- Passes a finger's push through the rear wall of a battery pack to a small switch.
- Datum: centre of the wall's opening, at its inner face; y outward, z up.
- Wall: 1.0 mm thick; opening 7.4 x 3.2 mm, split along its middle between case and lid.
- Switch: plunger tip at y = -2.0, 1.7 mm wide, from z = -1.35 to -0.5. Travel 0.2 mm, force 2.2 N.
- Circuit board: top face at z = -1.6, reaching out to y = -0.3.
- Free height above the opening's centre: 5.3 mm.
- It must not fall out or rattle inward, and is dropped in before the lid closes.
- One per pack, 100,000 a year.

With 2.2 N and 0.2 mm of travel, the button needs no spring of its own: the switch returns it. It is a single ABS moulding, shut in between wall and switch.

The cap is 7 x 2.8 mm, 0.2 mm clear of the opening all round. It stands 0.6 mm proud, so 0.4 mm is still outside when it is pressed.

A flange 1.1 mm thick keeps it in. It overlaps the opening by 0.8 mm at both sides and at the top. At the bottom it has no overlap, because the board lies only 0.2 mm below it. Its outer face stays 0.2 mm off the wall, so the wall doesn't preload the switch.

Behind the flange, a nose 2.4 mm wide reaches back to y = -2.0 and meets the plunger. It covers only the lower half of the button, from z = -1.4 to 0, where the plunger is.

The model, in OpenSCAD:

```openscad
/* Power button.

A cap shut in between the case's wall and the switch, which its nose pushes.
Its origin is on the cap's centre line, level with the flange's outer face:
0.2 mm inward of the brief's datum. */

$fn = 96;

PACK_Y = [-23.95, 66];
BUTTON = [7, 2.8];
BUTTON_Y = 64.8;
BUTTON_FLANGE = 1.1;
BUTTON_PROUD = 0.6;
SWITCH_Y = 60.9;
SWITCH_REACH = 2.1;
CORNER_R = 0.8;
eps = 0.01;

// A box between three pairs of limits.
module block(x, y, z) {
    translate([min(x), min(y), min(z)])
        cube([abs(x[1] - x[0]), abs(y[1] - y[0]), abs(z[1] - z[0])]);
}

module rounded_rectangle(size, r) {
    offset(r = r)
        square([size[0] - 2 * r, size[1] - 2 * r], center = true);
}

module power_button() {
    // flange
    block([-BUTTON[0] / 2 - 1, BUTTON[0] / 2 + 1],
          [-BUTTON_FLANGE, 0],
          [-BUTTON[1] / 2, BUTTON[1] / 2 + 1]);

    // cap, rooted in the flange
    translate([0, -eps, 0])
        rotate([-90, 0, 0])
            linear_extrude(height = PACK_Y[1] + BUTTON_PROUD - BUTTON_Y + eps)
                rounded_rectangle(BUTTON, CORNER_R);

    // nose
    block([-1.2, 1.2],
          [SWITCH_Y + SWITCH_REACH - BUTTON_Y, 0],
          [-BUTTON[1] / 2, 0]);
}

power_button();
```
